- Closes the bottom of the battery bay in a low warehouse robot. Measure x forward from the robot's middle and y from its centre line.
- Two upright steel side sheets, 3 mm thick, have their inner faces at y ±41. They are joined to this part for good.
- A front sheet closes the bay at x 330. The battery enters at the rear, at x -330.
- The battery measures 550 x 76 x 205 mm, weighs 13 kg and slides in on plastic strips taped to this part.
- A bracket that stops the battery is held from above by two M5 screws at x 311, y ±20. It must be adjustable and removable.
- In a 5 g crash the battery pushes on that bracket with 640 N, at most 90 mm up. The bracket's foot ends 11 mm ahead of its screws.
- The underside is 28 mm above the ground. Only the charging parts glued under its front end may hang lower.
- 1,500 a year.

The part has to carry a sliding battery, tie two thin sheets together and stay flat underneath. A plain plate does all three: S355, 660 x 82 mm, laser-cut and welded in. It needs no bends, because the side sheets already stand upright.

The bracket's screws settle the thickness. Nuts would hang below the floor, so the M5 threads are tapped into the plate itself. At 5 mm they have six turns; the side sheets' 3 mm would give fewer than four. In the crash each screw is pulled with up to 640 x 90 / 11 / 2 = 2,600 N, about a third of what an M5 of class 8.8 bears.

Two tabs on each long edge, 16 mm wide and at x ±190, enter slots in the side sheets and set the plate's place and height for welding. They stand out 2.5 mm, so they end inside the 3 mm sheet. Once welded, the floor closes the bay's lower side and stiffens it against twisting.

CAD program (build123d, mm):

```python
"""Bay floor."""

from math import radians
from build123d import *

HALF_L = 397
T = 3
MEDIUM = 5
CORE_X = HALF_L - 64
BAY_Y = 41
HOOD_X = 262
TAB = (16, 2.5)
FLOOR_TAB_X = 190
BATTERY, BATTERY_X = (550, 76, 205), -HOOD_X
BATTERY_STOP_SCREW = (23, 20)
Z = Vector(0, 0, 1)
SIDES = (1, -1)
CUT = Mode.SUBTRACT


def span(x0, x1, y0, y1, r=0):
    """A rectangle between two x and two y."""
    with BuildSketch() as sketch:
        with Locations(((x0 + x1) / 2, (y0 + y1) / 2)):
            RectangleRounded(abs(x1 - x0), abs(y1 - y0), r) if r else Rectangle(abs(x1 - x0), abs(y1 - y0))
    return sketch.sketch


def circles(d, points):
    with BuildSketch() as sketch:
        with Locations(*points):
            Circle(d / 2)
    return sketch.sketch


def tab(x, y, high=TAB[1]):
    """A tab on a level edge."""
    return span(x - TAB[0] / 2, x + TAB[0] / 2, y, y + high)


def prism(sketch, z0, z1, plane=Plane.XY, taper=0):
    with BuildPart() as body:
        with BuildSketch(plane.offset(z0)):
            add(sketch)
        extrude(amount=z1 - z0, taper=taper)
    return body.part


def k_factor(t, r):
    return 0.38 if r <= t else 0.43 if r <= 3 * t else 0.5


def allowance(angle, t, r):
    return radians(abs(angle)) * (r + k_factor(t, r) * t)


def folded(blank, t, bends=()):
    """Sheet metal from its blank. A bend is (from, to, angle, inside radius); its flange lies to the left, outer bends first."""
    with BuildPart() as sheet:
        extrude(blank, amount=t, dir=Z)
        for start, end, angle, r in bends:
            along, length, zone = (Vector(end) - Vector(start)).normalized(), (Vector(end) - Vector(start)).length, allowance(angle, t, r)
            out = Z.cross(along)
            root = Plane(Vector(start) - out * zone / 2, x_dir=along, z_dir=Z)
            axis = Axis(root.origin + Z * (t + r if angle > 0 else -r), along if angle > 0 else -along)
            flange = Compound(sheet.part.intersect(prism(span(-1, length + 1, zone, 900), -400, 400, root)).solids())
            add(prism(span(-1, length + 1, 0, 900), -400, 400, root), mode=CUT)
            section = [f for f in sheet.faces() if abs((f.center() - root.origin).dot(out)) < 1e-4 and f.normal_at().dot(out) > 0.999]
            revolve(section, axis, abs(angle))
            add(flange.translate(-out * zone).rotate(axis, abs(angle)))
    return sheet.part


BATTERY_STOP_SCREWS = [(BATTERY_X + BATTERY[0] + BATTERY_STOP_SCREW[0], s * BATTERY_STOP_SCREW[1]) for s in SIDES]


def blank_bay_floor():
    with BuildSketch() as blank:
        Rectangle(2 * (CORE_X - T), 2 * BAY_Y)
        add([tab(i * FLOOR_TAB_X, j * BAY_Y, j * TAB[1]) for i in SIDES for j in SIDES])
        add(circles(5, BATTERY_STOP_SCREWS), mode=CUT)
    return blank.sketch, MEDIUM


result = folded(*blank_bay_floor())
```
